A tracked robot has separate front and rear side plates, joined only by a thin flat deck. One of these parts runs under each deck edge to tie the two plates of that side together and stop the deck folding between them.

Datum: the line of deck screws, x from mid-chassis.
- Four M3 screws come from above at x = ±69 and ±99, through the deck and a plate's tab. They can be turned only from above.
- The tabs' flat undersides lie at |x| = 61 to 107 and end 5 mm outboard of the screw line, where their bends begin.
- Bending moment 3 N m a side at mid-chassis, when the loaded robot bridges a step.
- The whole chassis must stay light.
- Dry indoor use; 1,000 a year.

Depth gives stiffness for little mass, so this is an angle folded from 2 mm 5052 sheet, 214 mm long and 10 mm deep. Its waist section has about 280 mm⁴. Even if the rail takes the full 3 N m alone, the stress is 3,000 × 6.4 / 280 = 69 MPa, about a third of yield.

The flange reaches 5 mm outboard under the tabs, as far as their flat undersides go. Between them it narrows to a waist, with sloping ramps and 2 mm corner radii.

Two millimetres of aluminium holds only four turns of M3 thread. The four holes are therefore 4.25 mm, +0.08/−0, for self-clinching steel nuts that stay captive while the screws are driven from above. An M3 nut's shank measures up to 4.22 mm, 0.02 mm too much for a 4.2 mm hole. The bend starts 4 mm from the holes' edges, twice the sheet, so folding doesn't pull them out of round.

Laser and brake need no special tools for this number.

CAD program (build123d, mm):

```python
"""Deck rail. z = 0 bears under the tabs; the leg points along +z."""

from build123d import *

SHEET = 2.0  # the rail's thickness
TAB_XS = (84.0, 178.0)
TAB_L = 46.0
TAB_HOLE_PITCH = 30.0
ROW_XS = (TAB_XS[0] - TAB_HOLE_PITCH / 2, TAB_XS[0] + TAB_HOLE_PITCH / 2)
RAIL_L, RAIL_H = 2 * TAB_XS[0] + TAB_L, 10.0
RAIL_EDGE, RAIL_WAIST, RAIL_RAMP, RAIL_CORNER = 5.0, -1.0, 15.0, 2.0  # its flange's edge under the tabs, and between them
NUT_HOLE = 4.25  # +0.08/-0, for a self-clinching M3 nut, whose shank measures up to 4.22
RAIL_BEND = -NUT_HOLE / 2 - 2 * SHEET  # where the bend starts
RAIL_NUT_XS = [end * x for end in (-1, 1) for x in ROW_XS]


def rail_outline(leg_end):
    """The rail's flange, running inboard to leg_end."""
    seat = RAIL_L / 2 - TAB_L
    half = [(RAIL_L / 2, leg_end), (RAIL_L / 2, RAIL_EDGE), (seat, RAIL_EDGE), (seat - RAIL_RAMP, RAIL_WAIST)]
    with BuildSketch() as flange:
        Polygon(*half, *[(-x, y) for x, y in half[::-1]], align=None)
        fillet(flange.vertices().filter_by(lambda v: v.Y > RAIL_BEND + 1), RAIL_CORNER)
        with Locations([(x, 0) for x in RAIL_NUT_XS]):
            Circle(NUT_HOLE / 2, mode=Mode.SUBTRACT)
    return flange.sketch


outer = 2 * SHEET
with BuildPart() as rail:
    extrude(rail_outline(RAIL_BEND), SHEET, dir=(0, 0, 1))
    with BuildSketch(Plane.YZ):
        with Locations((RAIL_BEND, outer)):
            Circle(outer)
            Circle(outer - SHEET, mode=Mode.SUBTRACT)
            Rectangle(outer, outer, align=(Align.MAX, Align.MAX), mode=Mode.INTERSECT)
        with Locations((RAIL_BEND - outer, outer)):
            Rectangle(SHEET, RAIL_H - outer, align=(Align.MIN, Align.MIN))
    extrude(amount=RAIL_L / 2, both=True)

result = rail.part
```
